- Housing of a hand-carried tanker coupler. Heights are from the flange face; R is the radius from the axis.
- Arm: 168 mm flange, eight 11 mm holes on a 149.2 mm circle.
- Adapter: 165.1 mm rim, face at 124.5.
- Cross shaft at 25.5: a 29.9 mm gland behind a 32 mm circlip, 78 mm out; opposite, a 23 mm bush from 33 to 48 mm out. Shaft and links earth to the housing through the gland's head and the circlip, in a bare groove.
- Links swing to R56.8 on one side, within 23 mm of the middle. Their clevis pins reach 27.1 mm out toward the gland and 31.9 mm toward the bush.
- Seal carrier: R54.9, stepping to R63.2 at 113; wave spring seat at 90. Poppet skirt R45.3.
- Four latches at 45 degrees to the shaft, 24 mm wide, on 6 mm pins at R85, height 118; 8 mm springs at R71.5, seat at 94.
- Collar bores R85.5 and R100; stop at 160.
- Lever: fulcrum pushes up at R73, height 61; 6.7 mm guide pins at R76, square to the shaft, held in by M8 grub screws from the flange face.
- 20 bar without yielding, 30 without bursting; shaft pulls 20 kN (29 peak) mouthward, each latch 5.1 kN.
- Solvents, outdoors. No heat treatment. 1,500 a year.

It is carried by hand and full of passages, so I cast it in A356 in a gravity die with a sand core, then machine and hard anodise it. The circlip's groove is masked from the coat, which insulates: shaft and links earth through that groove, and with solvents about they must not hold a charge. The seat of one flange nut is masked too, or the coat would cut the housing itself off from the arm: it earths through that nut and its bolt. At 1,500 a year the die pays.

As cast, the alloy yields at about 90 MPa. The neck is R62.5 outside. A relief at R58.8 clears the links by 2 mm and leaves 3.7 mm of wall: 2.0 × 58.8 / 3.7 = 32 MPa.

The shaft lifts its bosses with about 10 kN each. The neck is only some 5 mm thick, so a 14 mm strut inside the bore runs from each boss up to the 11 mm waist. The struts also feed the bosses as the casting freezes.

The latch windows are 25 mm wide with round corners for the cutter. Their pins bear on 7.5 mm of metal each side: 5,100 / (2 × 7.5 × 6) = 57 MPa. The pin holes start in flat notches, so that the drill enters square.

The model, in CadQuery:

```python
"""Body."""

import math
import cadquery as cq

LENGTH = 181
FLANGE_R, FLANGE_T, BOLT_CIRCLE, BOLT_D, BOLTS = 84, 13, 149.2, 11, 8  # 4 inch TTMA flange
NECK_R, RIB_R, RIB_Z, RIB_TOP = 62.5, 85.2, 59.3, 68  # the guide rib carries the collar's rear bore
RING_R, RING_Z, LAND_R, LAND_Z, RIM_R, RIM_Z = 93, 110.5, 99.7, 143.5, 106.3, 160
MOUTH_R, FLOOR_Z = 82.8, 124.5  # takes the 165.1 mm rim of a 4 inch API RP 1004 adapter
RECESS_R, RECESS_Z, CARRIER_R, LEDGE_Z, THROAT_R, THROAT_Z = 63.5, 111, 55, 90, 45.5, 87.5
DRAFT = 2
RIM_GROOVES, RIM_GROOVE_R, RIM_GROOVE_WIDE = (166.5, 174.5), 103.8, 3
RIB_SLOPE, FLANGE_SLOPE = [math.tan(math.radians(a)) for a in (10, 0.5)]  # the rib's slope frees the die, so the nuts' face can lie almost flat
NECK = [(FLANGE_R + 5, FLANGE_T - 5 * FLANGE_SLOPE), (NECK_R, FLANGE_T + (FLANGE_R - NECK_R) * FLANGE_SLOPE, 3),
        (NECK_R, RIB_Z, 3), (NECK_R + 30, RIB_Z + 30 * RIB_SLOPE)]  # the flange's top is drafted
SOCKET_R = 11  # room for a socket on the flange's nuts
WAIST_R = 68  # an 11 mm wall, which feeds the guide rib's root as the casting freezes
WAIST = [(WAIST_R, 71, 4), (WAIST_R, 101.5, 6), (84, 109.5, 3)]  # under the collar
RIM = [(RIM_R, RIM_Z, 1.5), *[p for z in RIM_GROOVES for p in ((RIM_R, z - RIM_GROOVE_WIDE, 2.5), (RIM_GROOVE_R, z, 1.5), (RIM_R, z + RIM_GROOVE_WIDE, 2.5))], (RIM_R, LENGTH, 1)]
BODY_OUTSIDE = [(FLANGE_R, 0), (FLANGE_R, 50), (RIB_R, 52), (RIB_R, RIB_TOP), *WAIST, (RING_R, RING_Z),
                (RING_R, LAND_Z, 0.5), (LAND_R, LAND_Z), (LAND_R, RIM_Z), *RIM]
FLOW_BORE = [(58, 0), (57, 77, 4)]
MOUTH = [(98, LENGTH), (93.3, 173, 15), (93.3, 160, 12), (MOUTH_R, 145, 8), (MOUTH_R, 131), (76.3, FLOOR_Z), (RECESS_R + 1.5, FLOOR_Z),
         (RECESS_R, FLOOR_Z - 1.5), (RECESS_R, RECESS_Z), (CARRIER_R + 1.3, RECESS_Z), (CARRIER_R, RECESS_Z - 2.5), (CARRIER_R, LEDGE_Z),
         (THROAT_R, LEDGE_Z), (THROAT_R, THROAT_Z)]
BODY_INSIDE = [*FLOW_BORE, *MOUTH[::-1]]
LINK_WAY, LINK_WAY_W = [(56.5, 77), (56.5, 80), (49.9, LEDGE_Z + 2)], 50  # a notch in the throat, through which the links swing
RELIEF_R, RELIEF_Z, RELIEF_ANGLE, RELIEF_END = 58.8, 78, 24, 11  # milled in the flow bore up to the notch; both stand 2 clear of the links
LATCH_ANGLES = (45, 135, 225, 315)
WINDOW_W, WINDOW_Z, WINDOW_TOP, WINDOW_BACK = 25, 108, 148.5, 62
WINDOW_CORNERS = (5, 3)  # bottom and top, round for the cutters
PIVOT_R, PIVOT_Z, PIN_D, PIN_L, NOTCH_W = 85, 118, 6, 40, 10
POCKET_R, POCKET_D, POCKET_Z = 71.5, 8.5, 94  # latch spring pockets
GUIDE_X = 76
GUIDE_HOLE = 6.8
GUIDE_TOP = 66
GRUB_M = 8
GRUB_THREAD = 11.5
DRILL_POINT = 0.3 * GUIDE_HOLE
SHAFT_Z = 25.5
BOSS_R, BOSS_Y, BLIND_R, BLIND_Y, BUTTRESS_R = 20, -29, 16, 33.5, 9.5  # the bosses reach in to the clevis pins, which keeps the shaft's span short
STRUT_W, STRUT_BACK, STRUT_Z = 14, 2, 84  # a strut on each boss carries its load into the wall, and feeds it as the casting freezes
BEARING_D = 23
BEARING_L = 15
SLEEVE_Y = 33
GLAND_D = 30
GLAND_L = 49.5
GLAND_Y = -28.5
GLAND_HEAD = 2
CLIP_Y = GLAND_Y - GLAND_L
CLIP_BORE = 32
CLIP_GROOVE = 33.7
CLIP_SLOT = 1.3
LEAD_IN_Y, LEAD_IN = CLIP_Y + GLAND_HEAD + 0.5, (CLIP_BORE - GLAND_D) / 2 / math.tan(math.radians(30))  # the O-rings pass the circlip's groove untouched
BLIND_END = SLEEVE_Y + BEARING_L


def polar(angle, r=1):
    return r * math.cos(math.radians(angle)), r * math.sin(math.radians(angle))


def outline(points):
    """A polygon; a third number rounds that corner."""
    flat = cq.Sketch().polygon([p[:2] for p in [*points, points[0]]])
    for p in points:
        if len(p) > 2:
            flat = flat.reset().vertices(cq.selectors.NearestToPointSelector((p[0], p[1], 0))).fillet(p[2])
    return flat.reset()


def section(rows):
    """A section closed to the axis."""
    return outline([(0, rows[0][1]), *rows, (0, rows[-1][1])])


def turned(sketch):
    return cq.Workplane("XZ").placeSketch(sketch).revolve(360, (0, 0, 0), (0, 1, 0))


def across(y, z=SHAFT_Z):
    """A workplane square to the shaft: its axes are x and z, and it faces -y."""
    return cq.Workplane("XZ", origin=(0, y, z))


def belt(radius, foot, reach):
    """A boss round the shaft, with straight flanks down to a foot at the flange's face."""
    s = (foot - radius) / SHAFT_Z
    c = math.sqrt(1 - s * s)
    return (
        across(0)
        .moveTo(-radius * c, radius * s)
        .threePointArc((0, radius), (radius * c, radius * s))
        .lineTo(foot * c, foot * s - SHAFT_Z)
        .threePointArc((0, -SHAFT_Z - foot), (-foot * c, foot * s - SHAFT_Z))
        .close()
        .extrude(reach)
    )


def body_casting(outside, inside):
    """The body's wall between two sections, with its shaft bosses and spring pads."""
    body = turned(section([(FLANGE_R + 5, -5), *NECK, (NECK_R + 30, RIB_TOP)]))
    for radius, foot, reach in ((BOSS_R, BOSS_R - 7, 100), (BUTTRESS_R, BUTTRESS_R, -100)):  # the foot leaves room for the flange's nuts
        body = body.union(belt(radius, foot, reach))
        root = cq.selectors.BoxSelector(
            (-radius - 1, 0, FLANGE_T - 1), (radius + 1, -0.99 * reach, RIB_Z), boundingbox=True
        )
        body = body.edges(root).fillet(2)
    body = body.cut(
        cq.Workplane("XY", origin=(0, 0, FLANGE_T + 3))
        .pushPoints([polar(side * 180 / BOLTS - 90, BOLT_CIRCLE / 2) for side in (-1, 1)])
        .circle(SOCKET_R)
        .extrude(2 * BOSS_R)
    )
    body = body.union(cq.Workplane("XY", origin=(0, 0, RIB_TOP)).circle(RIM_R + 5).extrude(LENGTH))
    body = body.intersect(turned(section(outside)))
    body = body.union(  # pads for the latch springs
        cq.Workplane("YZ")
        .pushPoints([(-51.5, 98), (51.5, 98)])
        .placeSketch(cq.Sketch().rect(18, 22).vertices().fillet(4).reset())
        .extrude(58, both=True, taper=DRAFT)
    )
    body = body.cut(turned(section(inside)))
    body = body.cut(
        turned(section(LINK_WAY)).intersect(
            cq.Workplane("XY").box(RIM_R, LINK_WAY_W, 2 * LENGTH, centered=(False, True, True))
        )
    )
    for radius, y, reach in ((BOSS_R - 1.5, BOSS_Y, 59 + BOSS_Y), (BLIND_R, BLIND_Y, BLIND_Y - 59)):  # the bosses go on inside, each under its strut
        length = abs(reach)
        boss = cq.Solid.makeCone(
            radius, radius + length * math.tan(math.radians(3)), length,
            cq.Vector(0, y, SHAFT_Z), cq.Vector(0, -math.copysign(1, reach), 0),
        )
        foot, wall = y - math.copysign(STRUT_BACK, reach), y - reach
        strut = (
            cq.Workplane("YZ")
            .polyline([(foot, SHAFT_Z), (wall, SHAFT_Z), (wall, STRUT_Z), (foot, SHAFT_Z + radius)])
            .close()
            .extrude(STRUT_W / 2, both=True, taper=DRAFT)
        )
        body = body.union(cq.Workplane(obj=boss)).union(strut)
    return body


body = body_casting(BODY_OUTSIDE, BODY_INSIDE)

# relief for the links
relief_inner = RELIEF_R - 2 * RELIEF_END
body = body.cut(
    cq.Workplane("XY")
    .moveTo(*polar(-RELIEF_ANGLE, RELIEF_R))
    .threePointArc((RELIEF_R, 0), polar(RELIEF_ANGLE, RELIEF_R))
    .tangentArcPoint(polar(RELIEF_ANGLE, relief_inner), relative=False)
    .threePointArc((relief_inner, 0), polar(-RELIEF_ANGLE, relief_inner))
    .tangentArcPoint(polar(-RELIEF_ANGLE, RELIEF_R), relative=False)
    .close()
    .extrude(RELIEF_Z)
)

body = body.cut(
    cq.Workplane("XY")
    .polarArray(BOLT_CIRCLE / 2, 180 / BOLTS, 360, BOLTS)
    .circle(BOLT_D / 2)
    .extrude(FLANGE_T + 2)
)

guide = turned(outline([(0, 0), (GRUB_M / 2, 0), (GRUB_M / 2, GRUB_THREAD), (GUIDE_HOLE / 2, GRUB_THREAD),
                        (GUIDE_HOLE / 2, GUIDE_TOP), (0, GUIDE_TOP + DRILL_POINT)]))
for x in (-GUIDE_X, GUIDE_X):
    body = body.cut(guide.translate((x, 0, 0)))

for d, y, depth in ((GLAND_D, 0, FLANGE_R), (CLIP_BORE, LEAD_IN_Y, FLANGE_R), (CLIP_GROOVE, CLIP_Y, CLIP_SLOT), (BEARING_D, 0, -BLIND_END)):
    body = body.cut(across(y).circle(d / 2).extrude(depth))

# lead-in for the gland's O-rings
lead_in = cq.Solid.makeCone(
    CLIP_BORE / 2, GLAND_D / 2, LEAD_IN, cq.Vector(0, LEAD_IN_Y, SHAFT_Z), cq.Vector(0, 1, 0)
)
body = body.cut(cq.Workplane(obj=lead_in))

low, high = WINDOW_CORNERS
latch = (
    cq.Workplane("YZ", origin=(WINDOW_BACK, 0, 0))
    .placeSketch(outline([(-WINDOW_W / 2, WINDOW_Z, low), (WINDOW_W / 2, WINDOW_Z, low),
                          (WINDOW_W / 2, WINDOW_TOP, high), (-WINDOW_W / 2, WINDOW_TOP, high)]))
    .extrude(RIM_R - WINDOW_BACK)
)
latch = latch.union(
    cq.Workplane("XY", origin=(POCKET_R, 0, POCKET_Z)).circle(POCKET_D / 2).extrude(2 * (WINDOW_Z - POCKET_Z))
)
latch = latch.union(
    cq.Workplane("XZ", origin=(PIVOT_R, 0, PIVOT_Z)).circle(PIN_D / 2).extrude(PIN_L, both=True)
)
for side in (-1, 1):  # notches, so that the drill starts square
    latch = latch.union(
        cq.Workplane("XZ", origin=(RING_R, -side * PIN_L / 2, PIVOT_Z))
        .slot2D(2 * (RING_R - PIVOT_R) + NOTCH_W, NOTCH_W)
        .extrude(side * PIN_L)
    )
for angle in LATCH_ANGLES:
    body = body.cut(latch.rotate((0, 0, 0), (0, 0, 1), angle))

result = body
```
